The ankle roll servo of a humanoid robot has a horn in front and one behind. A cross bar on each horn joins it to the leg's two side plates. The datum is the roll axis, at the horn's face.

1. Horn: four M4 threads on a 24 mm circle, 10 mm deep.
2. Side plates: 3 mm thick, with inner faces 38 mm to each side. Each is held by two M4 × 10 screws, 2.5 mm above and 8 mm below the axis and 4 mm out from the horn's face.
3. On the front bar a round cap is centred by a 14.4 mm spigot, 4 mm long. Its 30 mm foot lies flat on the bar's outer face and covers the horn screws.
4. Load: 16 N m of roll torque per bar, and about 370 N downward when the robot stands on its toes.
5. Twenty a year, alike front and rear.

Screws enter this bar from its face and from both ends, so it needs real thickness. I mill it from 8 mm 6061-T6 plate. The side-plate screws then lie in mid-thickness, with 2 mm of metal on each side of the M4 threads. The ends are tapped 10 mm deep in a jig.

The cap's foot covers the horn screws, so their heads must sink. Recesses of 8 mm leave 3 mm under each head. An M4 × 10 button screw then has 7 mm in the horn, and its head lies 2.8 mm below the surface. A 14.5 mm bore centres the cap.

The bar is 76 mm long, 32 mm high at the horn and 20.5 mm at the ends. Bending is slight: 370 N × 76 / 4 = 7 N m, and the roll torque adds half of its 16 N m. Even on the most stressed section, 850 mm³ through the horn screws, these 15 N m give at most 18 MPa, and 6061-T6 yields at about 240 MPa. The screws, not the stress, set the thickness.

CAD program (CadQuery, mm):

```python
"""Ankle bar. Joins the ankle plates to a horn of the roll servo."""

import cadquery as cq

SERVO_THICK, SERVO_PROUD, HORN_CIRCLE = 65, 5.5, 24
CLEAR = {4: 4.5}  # ISO 273
THREAD_DEPTH = {4: 10}
PLATE_T = 3
ANKLE_BAR_T, ANKLE_SCREWS = 8, (2.5, -8)
HUB_SPIGOT = 14.5
SIDES = (1, -1)
HORN_X = SERVO_THICK / 2 + SERVO_PROUD

half = [(12, -16), (HORN_X, -13), (HORN_X, 7.5), (22, 7.5), (13, 16)]
outline = half + [(-x, y) for x, y in reversed(half)]

part = (
    cq.Workplane("XY")
    .polyline(outline)
    .close()
    .extrude(ANKLE_BAR_T)
    .edges("|Z exc (<X or >X)")
    .fillet(6)
    .faces(">Z")
    .workplane(origin=(0, 0, 0))
    .hole(HUB_SPIGOT)
    .faces(">Z")
    .workplane(origin=(0, 0, 0))
    .polarArray(HORN_CIRCLE / 2, 45, 360, 4)
    .cboreHole(CLEAR[4], 8, ANKLE_BAR_T - PLATE_T)
)

for s in SIDES:
    screws = (
        cq.Workplane("YZ", origin=(s * HORN_X, 0, ANKLE_BAR_T / 2))
        .pushPoints([(y, 0) for y in ANKLE_SCREWS])
        .circle(4 / 2)
        .extrude(-s * THREAD_DEPTH[4])
    )
    part = part.cut(screws)

result = part
```
